This nut closes a cable gland at the back of a trailer socket, by hand, and also holds the two halves of the gland's spigot together.

Distances run from the housing's rear face. The spigot is split lengthwise, 16 mm long and 19.8 mm outside, with an M20 x 2 thread and a 15.4 mm mouth. A rubber seal sits in it: a cone 12.5 mm long, 17 mm across at its large outer face and 13.8 mm at its tip, with a 7.5 mm hole. When tight on a middling cable, the large face stands 19 mm from the housing. On the thinnest it goes 2 mm further in.

The cable is 7 to 9 mm. Wet hands, mud, -30 to 80 °C. Leave at least 0.4 mm between nut and housing at every setting, and stay within 32 mm of the rear face. 50,000 a year, please.

The nut must pull along the axis and also keep two half-threads from spreading, so it needs a closed ring and a long thread. PA6 does both and does not rust. An unscrewing core forms the thread. To come out, that core must pass the thread's crests, which leave only about 17.8 mm; a space 19 mm across behind the thread would trap it. That space is therefore 17.6 mm across at most, which still clears the 17 mm seal by 0.3 mm all round.

The threaded bore is 16 mm long. Tight on a middling cable, the nut starts 2.5 mm behind the housing and covers about six turns of the spigot; on the thinnest, 0.5 mm remains, and as much between the spigot's end and the step behind the thread.

The seal is pushed by a collar inside the end wall, 4 mm long, with its face 16.5 mm from the open end. At that face the collar is about 13 mm across, and it stays at least 1 mm short of the spigot's end. The space around the collar avoids a thick lump in the moulding. The cable passes through a 9.5 mm hole with a bevelled edge.

Outside are eight rounded corners with shallow hollows between them for wet fingers. The body tapers toward the cable, which gives the mould its draft. On a middling cable it ends 25 mm from the housing.

The model, in CadQuery:

```python
"""Gland nut. z = 0 is its open end, 2.5 mm behind the housing's rear face on a middling cable; z runs toward the cable."""

import math

import cadquery as cq

WALL = 2
THREAD_D = 20
NUT_R, NUT_TIP_R, NUT_L, NUT_HOLE, GRIPS = 14.5, 13.3, 22.5, 9.5, 8
NUT_THREAD_L = 16
NUT_SEAT = 16.5


def grip(z, corner, hollow):
    def polar(radius, k):
        angle = 2 * math.pi * k / GRIPS
        return cq.Vector(radius * math.cos(angle), radius * math.sin(angle), z)

    middle = corner * math.cos(math.pi / GRIPS) - hollow
    wire = cq.Wire.assembleEdges([
        cq.Edge.makeThreePointArc(polar(corner, i), polar(middle, i + 0.5), polar(corner, (i + 1) % GRIPS))
        for i in range(GRIPS)
    ])
    return wire.fillet2D(4.5, wire.Vertices())


r, hole, end = THREAD_D / 2, NUT_HOLE / 2, NUT_L - WALL
nut = (
    cq.Workplane(obj=cq.Solid.makeLoft([grip(0, NUT_R, 0.6), grip(NUT_L, NUT_TIP_R, 0.1)], True))
    .faces(">Z").edges().fillet(1.2)
)

# thread, and the collar that drives the seal into the spigot; the space around it lets the core out past the thread's crests
bore = (
    cq.Workplane("XZ")
    .polyline([(0, 0), (r + 0.4, 0), (r, 0.4), (r, NUT_THREAD_L), (r - 1.2, NUT_THREAD_L), (r - 1.3, end),
               (hole + 2, end), (hole + 1.8, NUT_SEAT), (hole + 0.1, NUT_SEAT), (hole, NUT_L - 0.4),
               (hole + 0.4, NUT_L), (0, NUT_L)])
    .close()
    .revolve(360, (0, 0, 0), (0, 1, 0))
    .edges(cq.selectors.BoxSelector((-1, -1, end - 0.1), (1, 1, end + 0.1))).fillet(0.8)
)
nut = nut.cut(bore)

result = nut
```
